Design the housing in which a robot's front caster can drop 7 mm, so that all wheels stay on uneven floor. Datum: top face of the floor plate, on the caster's swivel axis, z up.

- Floor plate: steel, 6.35 mm thick. One hole is allowed here; the caster's 36 mm hexagon must still bear on the underside round it, and takes the robot's weight.
- Plunger: 18 mm diameter, from z = −6.35 to 35.65 at rest. It runs in a plain bush 18 × 20 × 30 mm.
- Spring: 17 mm outside, 29 mm long at rest on top of the plunger, pushing with 135 N.
- Stop: a shoulder screw, 8 × 40 mm with a 13 mm head, fixed in the plunger's top.
- Side load: 220 N at the wheel's axle, 77 mm below the datum.
- A battery guide passes 17.5 mm from the axis.
- It is fitted from above. 200 a year.

Everything inside is round and on one axis, so the housing is turned from 6061-T6 bar, with the bush seat and the thread cut in one chucking.

An M25 × 1 thread on a 6 mm spigot screws it into the plate. It needs no flange, which the guide beside it would not allow: the body is 32 mm across, leaving 1.5 mm. The 25 mm hole also leaves a rim for the 36 mm hexagon.

The stop sets the height. The screw's head sits 40 mm above the plunger, at 75.65 mm, and must land after 7 mm, so the top is at 68.65 mm. A 4 mm roof holds the spring and leaves it its 29 mm.

The bush starts inside the spigot, as near the wheel as it can. The thinnest section is the thread relief, 23.4 mm outside and 20 mm inside. The side load gives 220 × 77 = 17 N m there, or 29 MPa. Two 4 mm holes in the top take a pin spanner.

The part in CadQuery (millimetres):

```python
"""Caster tower."""

import cadquery as cq

FLOOR_T = 6.35
FLOOR_Z = 111
FLOOR_TOP = FLOOR_Z + FLOOR_T
DROOP = 7
PLUNGER_L = 42
TOWER_D, TOWER_THREAD, TOWER_SPIGOT, TOWER_RELIEF, TOWER_BORE, TOWER_ROOF, SPANNER_HOLES = 32, 25, 6, 1.6, 18.5, 4, [(-12.5, 0), (12.5, 0)]
LINER_D, LINER_L, SHOULDER_D, SHOULDER_L = 20, 30, 8, 40  # plain bush 18 x 20 and ISO 7379 shoulder screw


def turned(profile):
    """Revolves a closed profile of (diameter, height) about z."""
    points = [(d / 2, z) for d, z in profile]
    return cq.Workplane("XZ").polyline(points).close().revolve(360, (0, 0, 0), (0, 1, 0))


TOWER_H = FLOOR_Z + PLUNGER_L + SHOULDER_L - DROOP - FLOOR_TOP


def tower_profiles():
    """Outside and inside of the caster's tower, both from its threaded end."""
    root, end, seat = TOWER_THREAD - 1.6, -TOWER_SPIGOT, LINER_L - TOWER_SPIGOT
    outside = [(root, end), (TOWER_THREAD, end + 0.8), (TOWER_THREAD, -TOWER_RELIEF), (root, -TOWER_RELIEF), (root, 0), (TOWER_D, 0), (TOWER_D, TOWER_H - 0.5), (TOWER_D - 1, TOWER_H)]
    inside = [(LINER_D + 1, end), (LINER_D, end + 0.5), (LINER_D, seat), (TOWER_BORE, seat), (TOWER_BORE, TOWER_H - TOWER_ROOF), (SHOULDER_D + 0.5, TOWER_H - TOWER_ROOF), (SHOULDER_D + 0.5, TOWER_H)]
    return outside, inside


def make_caster_tower():
    """Screwed into the floor plate with a pin spanner; it holds the plunger's bush and spring."""
    outside, inside = tower_profiles()
    return (
        turned([*outside, *inside[::-1]])
        .copyWorkplane(cq.Workplane("XY", origin=(0, 0, TOWER_H)))
        .pushPoints(SPANNER_HOLES)
        .hole(4, TOWER_ROOF)
    )


result = make_caster_tower()
```
